Cools a drive board in a robot's wrist and carries its brake solenoid. 4,500 a year. Heights from the deck, angles from the side port (x axis).

- Room: 69 mm bore.
- Three M2.5 posts, tops at 12 mm, on a 60.4 mm circle at 45°, 165°, 315°.
- Board underside at 14.5 mm, over a pad squeezed to 0.5 mm.
- Solenoid: M6 × 0.5 nose, 2 mm long, radius 28.5 at 120°; pushes 2 N.
- Spinning disc, 30 mm across, from 11.7 to 13.2 mm.
- Passing through: 4.5 mm hexagon posts on the same circle at 60°, 180°, 300°; motor leads, radius 30 at 240°, 8 mm wide; plugs at 0° beyond radius 27, through a way 14 mm wide with 3 mm corners.
- Socket legs poke down at x/y 2.8/22 and 20.3/6.5 (2 × 2, 2.5 mm pitch), 2/29.2 and, along y, 19.5/−2.5 (three, 1.25), 0.5/−26 (three, 2.5) and, along y, −4.5/26 (four, 1.25).

Between the posts' tops and the pad there are 2 mm, so the part is a flat plate. It needs many openings and no bends, which suits laser cutting. 5052-H32 sheet conducts heat well, and only the solenoid's thread is left to cut: M6 × 0.5 gives four turns in 2 mm.

The plate is 67.6 mm across, 0.7 mm clear of the housing all round. The spinning disc lies partly at the plate's own height, so the middle hole is 31 mm, 0.5 mm clear of it.

Notches 6.5 mm wide let the hexagon posts pass with at least 0.6 mm each side. An 8 mm notch takes the motor leads, and a 14 mm one with 3 mm corner radii the plugs.

Under each socket is a window that reaches about 2 mm beyond the legs' centres, since solder touching the plate would short the supply. The rest stays solid, to carry heat to the three 2.9 mm screw holes.

The part in CadQuery (millimetres):

```python
"""Small heat plate. z = 0 is its underside, 12 mm above the deck."""

import math
import cadquery as cq

CLEARANCE = {2.5: 2.9, 3: 3.4, 4: 4.5}
SHEET_T = 2
SOLENOID_NOSE = 6
LEAD_SLOT_W = 8
PLUG_WAY_W = 14
PLUG_WAY_FILLET = 3
SOCKETS = {"Nano-Fit 2x3": (3, 2, 2.5), "Nano-Fit 2x2": (2, 2, 2.5), "Nano-Fit 3": (3, 1, 2.5),  # pins a row, rows, pitch
           "MR30 3": (3, 1, 3.5), "DF13 3": (3, 1, 1.25), "DF13 4": (4, 1, 1.25)}
HOUSING_WALL = 3.5
SLEEVE_WALL = 3.5

r = 38
posts, post_r, post_screw = (60, 180, 300), 30.2, 2.5
code_r = 15
stator_r = 23.5
board_posts, post_flats = (45, 165, 315), 4.5
brake_at, lead_at = (28.5, 120), (30, 240)
plugs = {"J1": (2.8, 22, 0, "Nano-Fit 2x2"), "J2": (20.3, 6.5, 90, "Nano-Fit 2x2"), "J3": (2, 29.2, 0, "DF13 3"), "J4": (19.5, -2.5, 90, "DF13 3"),
         "J5": (0.5, -26, 0, "Nano-Fit 3"), "J7": (-4.5, 26, 90, "DF13 4")}
board_r = r - HOUSING_WALL - 0.7
sleeve_r = stator_r + SLEEVE_WALL


def polar(radius, angle):
    return radius * math.cos(math.radians(angle)), radius * math.sin(math.radians(angle))


def radial_slot(r0, r1, width, angle):
    return (
        cq.Workplane("XY")
        .center((r0 + r1) / 2, 0)
        .slot2D(r1 - r0 + width, width)
        .extrude(SHEET_T)
        .rotate((0, 0, 0), (0, 0, 1), angle)
    )


def deck_outline(hole_r, screw_hole, way_r):
    """The disc that heat plate, pad and board share, with notches for the motor's leads and the lid's posts, and a way for the plugs from the side port."""
    plug_way = (
        cq.Workplane("XY")
        .box(r, PLUG_WAY_W, SHEET_T, centered=(False, True, False))
        .edges("|Z").fillet(PLUG_WAY_FILLET)
        .translate((way_r, 0, 0))
    )
    outline = cq.Workplane("XY").circle(board_r).circle(hole_r).extrude(SHEET_T).cut(plug_way)
    outline = outline.cut(radial_slot(lead_at[0], r + 5, LEAD_SLOT_W, lead_at[1]))
    for angle in posts:
        outline = outline.cut(radial_slot(post_r, r + 5, post_flats + 2, angle))
    screw_holes = (
        cq.Workplane("XY")
        .pushPoints([polar(post_r, angle) for angle in board_posts])
        .circle(screw_hole / 2)
        .extrude(SHEET_T)
    )
    return outline.cut(screw_holes)


def pin_window(x, y, turn, kind):
    """Room for the legs of a socket."""
    pins, rows, pitch = SOCKETS[kind]
    return (
        cq.Workplane("XY")
        .box((pins - 0.5) * pitch + 3, (rows - 0.5) * pitch + 3, SHEET_T, centered=(True, True, False))
        .edges("|Z").fillet(1.5)
        .rotate((0, 0, 0), (0, 0, 1), turn)
        .translate((x, y, 0))
    )


plate = deck_outline(code_r + 0.5, CLEARANCE[post_screw], sleeve_r - 0.5)
for plug in plugs.values():
    plate = plate.cut(pin_window(*plug))
plate = plate.cut(cq.Workplane("XY").center(*polar(*brake_at)).circle(SOLENOID_NOSE / 2).extrude(SHEET_T))

result = plate
```
